Half of a split gearbox for a toy-sized robot drive, this closes the greased gear train, carries one end of the output shaft and holds half of the motor; 40,000 a year. From the shaft's axis in the seam (x to the motor, z outward), it meets a 5.4 mm shaft at (0, 0), a 2 mm gear pin at (12, 0) ending at z = 10, 1.2 mm pegs 2 mm long at (-8.8, ±8.8), 2 mm tapping screws with heads 3.8 x 1.66 mm at (22.4, ±5.3), M3 bolts at (20, ±8.75), and a motor 20 mm across, 15 mm over its flats, with its face at x = 25.5 and a 6 mm bearing boss. The body is 22.3 mm high, its outer face at z = 9.3 lies against a flat bracket from x = 14.4 on, gears reach z = 7.85, the shaft presses with up to 13 N, and a clip 3.1 mm wide inside must hook on at x = 30, z = 8.6.

So many interfaces in one small shell, 40,000 times a year, call for a moulding, and ABS is stiff and holds its size well. Walls are 1.2 mm and the floor 1.3 mm, which leaves the gears 0.15 mm of end play.

The floor is also the shaft's bearing. Its 5.6 mm bore has 1 mm of straight length after the lead-in, so 13 N gives 13 / (5.4 x 1) = 2.4 MPa, and only when stalled.

The gear pin ends beyond the outer face, so a knob 4 mm across and 2 mm high covers it. The knob stops at x = 14, clear of the bracket. The closing screws' heads sit in pockets 1.9 mm deep and stay below the face, so the bracket lies flat.

Two 1.3 mm holes take the pegs. The motor rests in a half cradle with 0.05 mm of play, and its boss is centred in the end wall. A ramped hook, 3 mm wide, takes the clip.

The part in FreeCAD (millimetres):

```python
"""Gear cover. The inboard half."""

import FreeCAD as App
import Part
from FreeCAD import Vector
from math import radians, sqrt, tan

DRAFT, PIN_DRAFT = 1, 0.6  # degrees, on moulded walls and on core pins and seats
SNUG = 0.05  # play of a close seat
PLAY = 0.2  # of a moulded or punched bore on its pin
LEAD_IN = 0.3
CASE_W, CASE_T, NOSE_X, CASE_END_X, NOSE_R, CASE_EDGE_R = 22.3, 18.6, -11.2, 25.5, 3.5, 0.6
CASE_WALL, CASE_FLOOR = 1.2, 1.3
CRADLE_END_X, CRADLE_WALL, CRADLE_PLAY = 35, 1.05, 0.05
HOOK_X, HOOK_L, HOOK_W, HOOK_H, HOOK_LAND = 30, 3.6, 3, 1.6, 1.2
MOUNT_X, MOUNT_PITCH, MOUNT_HOLE, MOUNT_BOSS_D = 20, 17.5, 3.1, 5.3
KNOB_D, KNOB_H = 4, 2
CLOSE_X = 22.4
CLOSE_Y = 5.3
CLOSE_BOSS_D = 4.4
CLOSE_D = 2
CLOSE_HEAD_D = 3.8
CLOSE_SINK = 1.9
CORING_X, CORING_Y, CORING_D = 23.55, 8.9, 1.5
PEG_XY, PEG_D, PEG_H, POST_D, POCKET_R = 8.8, 1.2, 2, 3.3, 0.6
SHAFT_D = 5.4
PIN_D = 2
PIN_L = 18
PIN_FOOT_Z = -8
MODULE = 0.5
SMALL_TEETH = 12
LARGE_TEETH = 36
CAN_D = 20
CAN_AF = 15
CAN_L = 20
CAN_EDGE_R = 1
CAN_BOSS_D = 6
LEAN, PIN_LEAN = tan(radians(DRAFT)), tan(radians(PIN_DRAFT))
WALL_LEAN = tan(radians(DRAFT / 2))
PIN_X = MODULE * (SMALL_TEETH + LARGE_TEETH) / 2
ROOM_Z = CASE_T / 2 - CASE_FLOOR
CRADLE_Z = CAN_AF / 2 + CRADLE_PLAY + CRADLE_WALL
X_AXIS = Vector(1, 0, 0)


def outline(corners, z):
    """A closed outline at height z, with square (x, y, radius) corners."""
    points = [Vector(x, y, z) for x, y, r in corners]
    arcs = []
    for i, p in enumerate(points):
        r = corners[i][2]
        u = (points[i - 1] - p).normalize()
        v = (points(i + 1) - p).normalize() if callable(points) else (points[(i + 1) % len(points)] - p).normalize()
        arcs.append((p + u * r, p + (u + v) * (r * (1 - 1 / sqrt(2))), p + v * r, r))
    edges = []
    for i, (start, middle, end, r) in enumerate(arcs):
        edges.append(Part.LineSegment(arcs[i - 1][2], start).toShape())
        if r > 0:
            edges.append(Part.Arc(start, middle, end).toShape())
    return Part.Wire(edges)


def tapered(plan, bottom, top):
    """A drafted block; plan gives its corners for an inset from the seam's outline."""
    return Part.makeLoft([outline(plan(z * WALL_LEAN), z) for z in (bottom, top)], True, True)


def both_sides(corners):
    """Corners on the +Y side, followed by their mirror images."""
    return corners + [(x, -y, r) for x, y, r in reversed(corners)]


def side_slab(points, width):
    """A slab through (x, z) points, centred across Y."""
    corners = [Vector(x, -width / 2, z) for x, z in points]
    return Part.Face(Part.makePolygon(corners + corners[:1])).extrude(Vector(0, width, 0))


MOUNTS = [(MOUNT_X, s * MOUNT_PITCH / 2) for s in (1, -1)]
CLOSERS = [(CLOSE_X, s * CLOSE_Y) for s in (1, -1)]
PEGS = [(-PEG_XY, s * PEG_XY) for s in (1, -1)]


def core_pin(d, length, x, y):
    """A cored hole from the seam up, d across at its far end."""
    return Part.makeCone(d / 2 + PIN_LEAN * length, d / 2, length, Vector(x, y, 0))


def case_plan(inset):
    y = CASE_W / 2 - inset
    return both_sides([(CASE_END_X - inset, y, 0), (NOSE_X + inset, y, NOSE_R - inset)])


def housing_outside():
    """One half of the housing before it is hollowed, from the seam up to +Z."""
    half = tapered(case_plan, 0, CASE_T / 2)
    rim = [e for e in half.Edges
           if e.CenterOfMass.z > CASE_T / 2 - 0.01 and e.CenterOfMass.x < CASE_END_X - 1]
    half = half.makeFillet(CASE_EDGE_R, rim)
    # motor cradle
    start = CASE_END_X - CASE_WALL / 2
    cradle = side_slab([(start, 0), (CRADLE_END_X, 0), (CRADLE_END_X - LEAN * CRADLE_Z, CRADLE_Z), (start, CRADLE_Z)], 2 * CAN_D)
    cradle = cradle.common(Part.makeCylinder(CAN_D / 2 + CRADLE_PLAY + CRADLE_WALL, CAN_L, Vector(start - 1, 0, 0), X_AXIS))
    # hook for the strap, ramped toward the motor's end
    hook = side_slab([(HOOK_X, CRADLE_Z), (HOOK_X + HOOK_L, CRADLE_Z), (HOOK_X + HOOK_LAND, CRADLE_Z + HOOK_H), (HOOK_X, CRADLE_Z + HOOK_H)], HOOK_W)
    return half.fuse(cradle).fuse(hook).removeSplitter()


def room_plan(inset, ease=0):
    """The gear room; each boss is joined fully to its corner."""
    x0, x1, y1 = NOSE_X + CASE_WALL + inset, CASE_END_X - CASE_WALL - inset, CASE_W / 2 - CASE_WALL - inset
    mount_r, close_r, post_r = [d / 2 + inset for d in (MOUNT_BOSS_D, CLOSE_BOSS_D, POST_D)]
    mount_x, mount_y = MOUNT_X - mount_r, MOUNT_PITCH / 2 - mount_r
    close_x, close_y = CLOSE_X - close_r + ease, CLOSE_Y - close_r
    post_x, post_y = post_r - PEG_XY, PEG_XY - post_r
    return both_sides([
        (x1, close_y, 0),
        (close_x, close_y, close_r),
        (close_x, mount_y, 0),
        (mount_x, mount_y, mount_r),
        (mount_x, y1, 0),
        (post_x, y1, 0),
        (post_x, post_y, post_r),
        (x0, post_y, 0),
    ])


def housing_half():
    """What case and cover share: gear room, motor cradle and coring."""
    x1 = CASE_END_X - CASE_WALL
    # near its ceiling the room is eased at the closing screws, inside the walls round their heads
    ease_z = ROOM_Z - 1
    room = tapered(room_plan, 0, ease_z)
    ceiling = tapered(lambda inset: room_plan(inset, 0.5), ease_z, ROOM_Z)
    ceiling = ceiling.makeFillet(POCKET_R / 2, [e for e in ceiling.Edges if e.CenterOfMass.z > ROOM_Z - 0.01])
    half = housing_outside().cut(room).cut(ceiling)

    flat = CAN_AF / 2 + CRADLE_PLAY
    seat_z = CAN_AF / 2 - CAN_EDGE_R
    bed = side_slab([
        (CASE_END_X + PIN_LEAN * (-flat - seat_z), -flat),
        (x1 + CAN_L, -flat),
        (x1 + CAN_L, flat),
        (CASE_END_X + PIN_LEAN * (flat - seat_z), flat),
    ], 2 * CAN_D)
    bed = bed.common(Part.makeCylinder(CAN_D / 2 + CRADLE_PLAY, CAN_L + 2, Vector(x1 - 1, 0, 0), X_AXIS))
    half = half.cut(bed)
    # pilots the motor's bearing boss
    half = half.cut(Part.makeCylinder(CAN_BOSS_D / 2 + CRADLE_PLAY, 2 * CASE_WALL, Vector(x1 - LEAD_IN, 0, 0), X_AXIS))
    for y in (CORING_Y, -CORING_Y):  # keeps the corners' walls even
        half = half.cut(core_pin(CORING_D, ROOM_Z, CORING_X, y))
    return half.removeSplitter()


seat = CASE_T / 2 - CLOSE_SINK
cover = housing_half()

# shaft bore with a lead-in at its lower end
shaft_r = (SHAFT_D + PLAY) / 2
cover = cover.cut(Part.makeCylinder(shaft_r, CASE_FLOOR, Vector(0, 0, ROOM_Z)))
cover = cover.cut(Part.makeCone(shaft_r + LEAD_IN, shaft_r, LEAD_IN, Vector(0, 0, ROOM_Z)))

# locating knob, which holds the pin's other end
knob = Part.makeCylinder(KNOB_D / 2, KNOB_H, Vector(PIN_X, 0, CASE_T / 2))
knob = knob.makeChamfer(LEAD_IN, [e for e in knob.Edges if e.CenterOfMass.z > CASE_T / 2 + KNOB_H - 0.01])
cover = cover.fuse(knob)
cover = cover.cut(Part.makeCylinder((PIN_D + SNUG) / 2, PIN_FOOT_Z + PIN_L + LEAD_IN, Vector(PIN_X, 0, 0)))

for x, y in PEGS:
    cover = cover.cut(Part.makeCylinder((PEG_D + PLAY / 2) / 2, PEG_H + LEAD_IN, Vector(x, y, 0)))

for x, y in CLOSERS:  # wall round the screws' heads
    cover = cover.fuse(Part.makeCylinder(CLOSE_HEAD_D / 2 + CRADLE_WALL, ROOM_Z - seat + 1, Vector(x, y, seat - 1)))
for x, y in CLOSERS:
    cover = cover.cut(core_pin(CLOSE_D + PLAY, seat, x, y))
    cover = cover.cut(Part.makeCylinder((CLOSE_HEAD_D + PLAY) / 2, CLOSE_SINK, Vector(x, y, seat)))
for x, y in MOUNTS:
    cover = cover.cut(core_pin(MOUNT_HOLE, CASE_T / 2, x, y))

result = cover.removeSplitter()
Part.show(result)
```
